Job: in a robot's gripper, carry the nut of a lead screw and push or pull the links of both fingers.

Datum: the screw's axis at mid-height of the link pins, x toward the front.
- Nut: flanged brass, Tr8x2, body 10.2 mm, flange 22 mm, held by two M3 screws 8 mm to each side.
- Links: a pair for each finger, on 5 mm pins that lie fore and aft at 14 mm to each side. The links of a pair leave 15.3 mm between them.
- Guide: a fixed 6 mm rod at x = 19, parallel to the screw, which must stop the part from turning.
- Limit switches: they stand on a plate at x = 34 and reach back to about 27.6; their rollers lie 3 mm beside the centre line and are pressed at each end of travel.
- Force: 110 N closing, 600 N when the motor stalls while opening.

One needed, for dry use.

It is a small block with holes in two directions, so I mill it from 6061-T6. The links set its thickness at 15 mm, and 14 mm of height gives the pins and the nut enough to sit in.

The weakest place is beside the nut's 10.5 mm hole, where 4.5 mm of width is left if I don't count the tail. At stall each side pulls with 300 N, 14 mm out: 4.2 N·m on a modulus of 4.5 × 14² / 6 = 147 mm³, or 29 MPa.

A tail 10 mm wide runs forward to x = 32. It holds the guide rod in a 6.1 mm hole, so the part slides freely but can't turn, and its end presses the switches, 2 mm clear of their plate. The corners where it leaves the body have a 3 mm radius, which suits the cutter.

The link pins' holes are reamed right through. The nut's screws go into M3 threads.

The part in CadQuery (millimetres):

```python
"""Crosshead. Carries the nut of the lead screw."""

import cadquery as cq

SCREW_X = 57
GUIDE_X = 76
GUIDE_D = 6
TAIL_W = 10
NUT_H = 14
NUT_PIN_Y = 14
NUT_TAIL = 89
NUT_BODY = 10.2
NUT_SCREWS = ((0, -8), (0, 8))
FINGER_T = 15
LINK_PIN = 5

tail, wide, half = NUT_TAIL - SCREW_X, NUT_PIN_Y + 6, FINGER_T / 2

part = (
    cq.Workplane("XY", origin=(0, 0, -NUT_H / 2))
    .polyline([(-half, -wide), (half, -wide), (half, -TAIL_W / 2), (tail, -TAIL_W / 2), (tail, TAIL_W / 2), (half, TAIL_W / 2), (half, wide), (-half, wide)])
    .close()
    .extrude(NUT_H)
    .edges("|Z")
    .filter(lambda e: abs(e.Center().x - half) < 0.01 and abs(e.Center().y) < 6)
    .fillet(3)
)

part = (
    part.faces(">Z")
    .workplane(origin=(0, 0, 0))
    .hole(NUT_BODY + 0.3)
    .pushPoints(NUT_SCREWS)
    .hole(3)
    .pushPoints([(GUIDE_X - SCREW_X, 0)])
    .hole(GUIDE_D + 0.1)
)

link_pins = (
    cq.Workplane("YZ", origin=(-half, 0, 0))
    .pushPoints([(-NUT_PIN_Y, 0), (NUT_PIN_Y, 0)])
    .circle(LINK_PIN / 2)
    .extrude(FINGER_T)
)

result = part.cut(link_pins)
```
